A sliding piece locks the hinge of a knee brace at one of five angles. Radii are from the hinge axis, along the line of travel.

- It enters notches in a hardened wheel 3 mm thick, with a rim of 28.5 mm radius. Each notch is 2.5 mm wide at the rim, 2.2 mm deep, and narrows inward by 5° a side.
- Travel: 3.2 mm. Open, it must clear the rim.
- Guide: a slot 8.2 mm wide from radius 29.3 to 53.5 mm, between sheets 3.4 mm apart.
- A 3 mm pin to the hand knob stands at radius 49 mm when open.
- A sprung 2.5 mm ball presses on one side at radius 44 mm with 10 N, and must hold it both open and shut.
- Sideways load in the notch: 545 N, or double if one hinge locks alone.
- Greased; 4,000 a year.

The tooth decides the material. With the load halfway down the notch, its root sees 545 × 1.5 / 3.1 = 264 MPa, and about 530 MPa if this lock works alone. Stainless 420, hardened to 50 HRC, carries that. Laser cutting gives the outline from 3 mm sheet, and the pin hole is drilled before hardening.

The tooth is 2.4 mm wide where it meets the rim, 0.1 mm less than the notch, and tapers by 5° a side. That leads it in, yet is too slight for the load to push it out. Open, its tip stands 1.2 mm clear of the wheel.

The body is 8 mm wide, with 0.2 mm of play in the guide. One edge has two 90° notches with rounded roots, about 1 mm deep and 3.2 mm apart. That is the travel, so the ball finds one notch at each end.

The part in CadQuery (millimetres):

```python
"""Latch."""

import math
import cadquery as cq

CENTRE_T = 3
CENTRE_R = 28.5
LOCK_R = 49
LOCK_TRAVEL = 3.2
LATCH_W, LATCH_END = 8, 53
TOOTH_W = 2.4
TOOTH_DEPTH = 2
TOOTH_TAPER = 5
DETENT_R = 44
DETENT_DEPTH = 1.3
DETENT_ANGLE = 90
LOCK_PIN_D = 3


def tan(a): return math.tan(math.radians(a))


def shape(corners):
    """A polygonal plate; a third number rounds its corner."""
    s = cq.Workplane("XY").polyline([c[:2] for c in corners]).close().extrude(CENTRE_T)
    for c in corners:
        if len(c) > 2:
            corner = cq.selectors.NearestToPointSelector((c[0], c[1], CENTRE_T / 2))
            s = s.edges("|Z").edges(corner).fillet(c[2])
    return s


def both_sides(half):
    """The corners of an outline that is symmetric about its Y axis."""
    return [*half, *[(-c[0], *c[1:]) for c in half[::-1]]]


def tooth_side(r):
    """A point on the flank of the shut latch's tooth."""
    return TOOTH_W / 2 + (r - CENTRE_R) * tan(TOOTH_TAPER), r


tip, root = [(x, r + LOCK_TRAVEL) for x, r in (tooth_side(CENTRE_R - TOOTH_DEPTH), tooth_side(CENTRE_R + 0.5))]
half = [(*tip, 0.6), (*root, 0.7), (LATCH_W / 2, root[1] + 0.8, 0.5), (LATCH_W / 2, LATCH_END, 1)]
wide = 2 * DETENT_DEPTH * tan(DETENT_ANGLE / 2)

latch = shape(both_sides(half))
detent = shape([(-DETENT_DEPTH, 0, 0.6), (DETENT_DEPTH, -wide), (DETENT_DEPTH, wide)])
for k in (0, 1):
    latch = latch.cut(detent.translate((LATCH_W / 2, DETENT_R + k * LOCK_TRAVEL, 0)))

result = latch.faces(">Z").workplane(origin=(0, LOCK_R, CENTRE_T)).hole(LOCK_PIN_D)
```
